Two of these carry and steer the tool plate of an air slide; at 600 slides a year that makes 1,200. The front end stands in a 12.73 mm seat, 4.8 mm deep, against its floor, which is the datum. A 1/4-20 screw reaches 11.9 mm into the shaft there and is tightened to 6 N m.

The shaft runs in 1/2 in ball bushings and through lip seals whose free lips measure 12.3 mm. At full travel the front bushing's centre is 79.4 mm behind the datum, while 50 N pushes sideways 17.5 mm ahead of it. A clamp collar grips the shaft between 141 and 152 mm and can jerk it with 1.6 kN. Fitters push the rear end through bushings and seals, and need to hold the shaft still for that screw without marking the surface the balls run on.

Balls running on a shaft need a hard, ground surface, so I buy hardened 12.7 mm shafting and only work its ends. Bending is mild: 50 N x 97 mm over a section modulus of 201 mm³ is 24 MPa.

The front end is faced and tapped 14 mm deep, which leaves 2 mm beyond the screw. At 6 N m the screw clamps with about 4.7 kN, well over the collar's 1.6 kN jerk.

Pliers on the shaft would ruin it, so the rear end has a socket for a 1/4 in key, 4 mm deep. Thread and socket both lie in the soft core, where they can be cut. The socket is milled, so each corner has a 2 mm relief for the cutter.

Both ends have a 0.5 mm chamfer. That brings the tip to 11.7 mm, small enough to enter the seals' 12.3 mm lips. The shaft is 157.2 mm long, which carries it about 5.5 mm past the collar.

The part in FreeCAD (millimetres):

```python
"""Guide shaft."""

import math
import FreeCAD as App
import Part
from FreeCAD import Vector

IN = 25.4
UNC_14 = {"d": 6.35, "pitch": IN / 20, "drill": 5.1}  # 1/4-20
POINT = math.tan(math.radians(31))  # height of a 118 degree drill point for each mm of radius
MOUTH = 0.3
LEAD = 0.5
SOCKET_CHIP_ROOM = 0.4
FIT = 0.05  # play of the key in its socket, and how far each relief cuts past its corner
STROKE = 2 * IN
SHAFT_D = IN / 2
TOOL_T = 7 / 8 * IN
GAP = IN / 8
SEAT_DEPTH = 3 / 16 * IN
BLOCK_L = 11 / 4 * IN
PLATE_T = IN / 4
END_THREAD_DEPTH = 14  # in the front end
SHAFT_OVERHANG, SHAFT_CHAMFER = 7 / 8 * IN + STROKE, 0.5
SHAFT_KEY, SHAFT_SOCKET, SHAFT_PILOT_D = IN / 4, 4, 6  # a key holds the shaft by its soft core while its screw is turned
SOCKET_RELIEF_D = 2  # the cutter runs out into each corner of that socket
SOCKET_RELIEF_R = (SHAFT_KEY + FIT) / 2 / math.cos(math.radians(30)) - SOCKET_RELIEF_D / 2 + FIT
SEAT_Z = TOOL_T - SEAT_DEPTH
BLOCK_Z = TOOL_T + GAP
PLATE_Z = BLOCK_Z + BLOCK_L
HEAD_Z = PLATE_Z + PLATE_T
SHAFT_L = HEAD_Z + SHAFT_OVERHANG - SEAT_Z


def drilled_depth(thread, depth):
    """Depth of the full drill under a blind thread."""
    return round(depth + 1.5 * thread["pitch"] + 0.15, 1)


def bored(d, depth, mouth=0):
    """A flat-bottomed hole, down from the origin."""
    hole = Part.makeCylinder(d / 2, depth, Vector(0, 0, -depth))
    if mouth:
        hole = hole.fuse(Part.makeCone(d / 2, d / 2 + mouth, mouth, Vector(0, 0, -mouth)))
    return hole


def drilled(d, depth, mouth=0):
    """A hole that ends in the drill's point."""
    height = d / 2 * POINT
    point = Part.makeCone(0, d / 2, height, Vector(0, 0, -depth - height))
    return bored(d, depth, mouth).fuse(point)


def tapped(thread, depth):
    """A blind tapped hole."""
    hole = bored(thread["d"], depth, MOUTH)
    return hole.fuse(drilled(thread["drill"], drilled_depth(thread, depth)))


def hexagon(across_flats):
    r = across_flats / 2 / math.cos(math.radians(30))
    angles = [math.radians(60 * i) for i in range(6)]
    points = [Vector(r * math.cos(a), r * math.sin(a), 0) for a in angles]
    return Part.Face(Part.makePolygon(points + points[:1]))


def end_edges(part):
    return [e for e in part.Edges if isinstance(e.Curve, Part.Circle)]


shaft = Part.makeCylinder(SHAFT_D / 2, SHAFT_L)
shaft = shaft.makeChamfer(SHAFT_CHAMFER, end_edges(shaft))
shaft = shaft.cut(tapped(UNC_14, END_THREAD_DEPTH).rotated(Vector(0, 0, 0), Vector(1, 0, 0), 180))

top = Vector(0, 0, SHAFT_L)
shaft = shaft.cut(drilled(SHAFT_PILOT_D, SHAFT_SOCKET + SOCKET_CHIP_ROOM, LEAD).translated(top))
relief = bored(SOCKET_RELIEF_D, SHAFT_SOCKET).translated(top + Vector(-SOCKET_RELIEF_R, 0, 0))
for i in range(6):
    shaft = shaft.cut(relief.rotated(Vector(0, 0, 0), Vector(0, 0, 1), 60 * i))
socket = hexagon(SHAFT_KEY + FIT).extrude(Vector(0, 0, -SHAFT_SOCKET))
shaft = shaft.cut(socket.translated(top))

result = shaft.removeSplitter()
Part.show(result)
```
